- Piston and rod of a small single-acting cylinder. Datum: the end cap's inner face, on which the piston rests when retracted.
- Bore: 12 mm. Air at 0.7 MPa enters through a 4.2 mm hole in the cap's middle and pushes with 79 N. Stroke: 6.9 mm.
- Seal: a U-cup for a 9 mm groove root, 2 mm high.
- The piston carries a ring magnet, 11.5 x 7 x 2.5 mm, and ahead of it a spring seat, 7 mm bore, 1.2 mm thick. A switch outside the bore reads the magnet.
- Return spring: 7.6 mm inside, to be kept central.
- Rod bush: 6 mm bore, from 23.5 to 33.3 mm ahead.
- A wedge bears on the rod 33.9 mm ahead. It has a 4.1 mm socket, chamfered 0.2 mm and 5.5 mm deep, and a cross pin of 1.5 mm, 2.5 mm into it.
- That pin must stand upright, and the rod can be turned only through the air hole.

Magnetic steel through the ring magnet would draw its field away from the switch, so the piston has to be non-magnetic: 303 stainless, which also turns well. Piston and rod are one piece, 38.9 mm long, turned in one chucking, so seal groove and rod run true.

The head is 11.8 mm wide and 5.7 mm long. It clears the bore by 0.1 mm all round and leaves the sealing to the U-cup in its 2.5 mm groove.

A 6.9 mm spigot carries magnet and spring seat, and runs on for 3 mm to centre the spring.

The rod is 5.96 mm, for 0.04 mm of play in the bush. It steps down to a 4 mm stud. The shoulder passes the push to the wedge: 79 N on the 6.7 mm² left between the chamfers is 12 MPa. The cross pin carries none of it.

A slot in the back, 1.5 mm wide and 0.7 mm deep, takes a screwdriver through the air hole. It also lets air spread over the face at the start.

The part in CadQuery (millimetres):

```python
"""Piston. Piston and rod in one non-magnetic piece; the spigot carries the magnet and the spring seat, and centres the spring.

Drawn standing on its back: z = 0 is the end cap's inner face, +z is ahead and +x is up in the gripper.
"""

from math import cos, radians, sin, tan
import cadquery as cq

BORE = 12
LEAD_IN = 0.3
LEAD_IN_ANGLE = 30
PIVOT_X = -66
PIVOT_Y = 5
LOOSE = 0.1
RUN = 0.04
JAW_SWING = 22
TAIL_L = 9
TAIL_ANGLE = 32
ROLLER_D = 10
CAP_L = 12
PISTON_L, PISTON_PLAY, PISTON_GROOVE_D, PISTON_GROOVE_W, PISTON_SEAL_AT = 5.7, 0.2, 9, 2.5, 2.75
DRIVER_SLOT_W, DRIVER_SLOT_DEPTH = 1.5, 0.7
MAGNET_BORE = 7
MAGNET_T = 2.5
SEAT_T = 1.2
SPRING_PILOT_L = 3
ROD_D = 6
STUD_D = 4
STUD_L = 5
CENTRE_HOLE = 1.6
WEDGE_ANGLE = 30
WEDGE_L = 10
WEDGE_NOSE = 3
CROSS_PIN_D = 1.5
CROSS_PIN_AT = 2.5
LEAD_IN_L = LEAD_IN / tan(radians(LEAD_IN_ANGLE))
SPIGOT_D, SPIGOT_L = MAGNET_BORE - LOOSE, MAGNET_T + SEAT_T + SPRING_PILOT_L


def roller_at(opening):
    """x and y of the roller on one of the two jaws that the wedge closes, when that jaw stands open by that angle.

    Here x runs along the cylinder: 0 lies 12 behind the end cap's inner face, and ahead is negative.
    """
    angle = radians(TAIL_ANGLE - opening)
    return PIVOT_X + TAIL_L * cos(angle), PIVOT_Y + TAIL_L * sin(angle)


def apex_at(opening):
    """x of the wedge's apex when it touches both rollers."""
    x, y = roller_at(opening)
    return x - (y - ROLLER_D / 2 / cos(radians(WEDGE_ANGLE))) / tan(radians(WEDGE_ANGLE))


PISTON_X = -CAP_L
WEDGE_X = apex_at(JAW_SWING) + WEDGE_NOSE / 2 / tan(radians(WEDGE_ANGLE)) + WEDGE_L
SHOULDER_AT = PISTON_X - WEDGE_X


def half_section(points):
    """The outline of a turned shape, as (radius, height) corners."""
    return cq.Workplane("XZ").polyline(points).close()


def seal_groove(outer, root, at, width):
    return [(outer, at - width / 2), (root, at - width / 2), (root, at + width / 2), (outer, at + width / 2)]


land, spigot, rod, stud = (BORE - PISTON_PLAY) / 2, SPIGOT_D / 2, (ROD_D - RUN) / 2, STUD_D / 2
step, end = PISTON_L + SPIGOT_L, SHOULDER_AT + STUD_L
outline = [
    (0, 0), (land - LEAD_IN, 0), (land, LEAD_IN), *seal_groove(land, PISTON_GROOVE_D / 2, PISTON_SEAL_AT, PISTON_GROOVE_W),
    (land, PISTON_L - LEAD_IN), (land - LEAD_IN, PISTON_L), (spigot, PISTON_L), (spigot, step - LEAD_IN_L), (rod, step),
    (rod, SHOULDER_AT - LEAD_IN_L), (rod - LEAD_IN, SHOULDER_AT), (stud, SHOULDER_AT), (stud, end - LEAD_IN), (stud - LEAD_IN, end),
    (CENTRE_HOLE / 2, end), (0, end - CENTRE_HOLE / 2),
]
piston = half_section(outline).revolve(360, (0, 0, 0), (0, 1, 0))
cross_hole = (
    cq.Workplane("YZ", origin=(0, 0, SHOULDER_AT + CROSS_PIN_AT))
    .circle(CROSS_PIN_D / 2)
    .extrude(ROD_D / 2, both=True)
)
piston = piston.cut(cross_hole)
# A screwdriver through the port turns the cross hole upright; its slot also spreads the air over the face.
piston = piston.cut(cq.Workplane("XY").box(DRIVER_SLOT_W, BORE, 2 * DRIVER_SLOT_DEPTH))

result = piston
```
